A lifting cradle is guided by two upright pillars that hang from its main beam. Between beam and pillar we need a true, level mounting face, because the beam is a welded box section and won't be flat.

The beam's underside is 200 mm wide with 12 mm corner radii and a 6 mm wall. The pillar's flange is 130 mm square and 20 mm thick, with 13.5 mm holes on a 100 mm square. The pillar must come off for service from below.

When the cradle pushes a misplaced wheelset straight, each pillar takes 2.5 kN sideways, up to 190 mm below this face. Two per cradle, six a year, in a wet pit.

The beam's 6 mm wall is too thin to thread or to machine flat, so a thick plate is welded on and finished in place. S235 welds to the beam without trouble.

The side load makes 2.5 kN x 190 mm = 475 N m. Across the 100 mm screw pattern that pulls two screws with 2.4 kN each, light work for M12. The plate is 16 mm thick once faced, so a screw through the 20 mm flange can take about 15 mm of thread and still end short of the beam's wall.

At 140 mm square it shows 5 mm round the flange and stays on the flat of the beam. The outline, with 8 mm corners, is laser-cut from 20 mm plate. The M12 threads are tapped right through before welding: afterwards the beam's wall shuts the holes, and even a bottoming tap would leave some 3 mm without full thread, where the screws stop only 1 mm short of the wall. Facing waits until the cradle is welded and takes the pads down to 16 mm, so that both pads lie in one plane and the pillars hang parallel.

The part in build123d (millimetres):

```python
"""Pillar pad."""

from build123d import *

LEAD = 0.5
JACK_SEAT = (140, 140, 16)
JACK_SCREWS = (100, 100)
BOTH = (-1, 1)


def grid(a, b, x=0, y=0):
    return [(x + i * a / 2, y + j * b / 2) for i in BOTH for j in BOTH]


def mirrored(half):
    return half + [(-x, y) for x, y in reversed(half)]


def outline(corners, radius=0):
    with BuildSketch() as sketch:
        with BuildLine():
            Polyline(corners, close=True)
        make_face()
        if radius:
            fillet(sketch.vertices(), radius)
    return sketch.sketch


def lead_in(piece, diameters):
    """Chamfers both mouths of these bores."""
    for d in diameters:
        chamfer(piece.edges().filter_by(GeomType.CIRCLE).filter_by(lambda e: e.is_closed and abs(2 * e.radius - d) < 0.01), LEAD)


def plate(corners, t, holes=(), radius=0, seats=()):
    """A flat piece about z = 0; holes are (diameter, points), and the diameters in seats have a lead-in."""
    with BuildPart() as flat:
        extrude(outline(corners, radius), t / 2, both=True)
        for d, points in holes:
            with Locations(*points):
                Hole(d / 2)
        lead_in(flat, seats)
    return flat.part


size = JACK_SEAT
holes = [(12, grid(*JACK_SCREWS))]
radius = 8

w, h, t = size

result = plate(mirrored([(w / 2, -h / 2), (w / 2, h / 2)]), t, holes, radius)
```
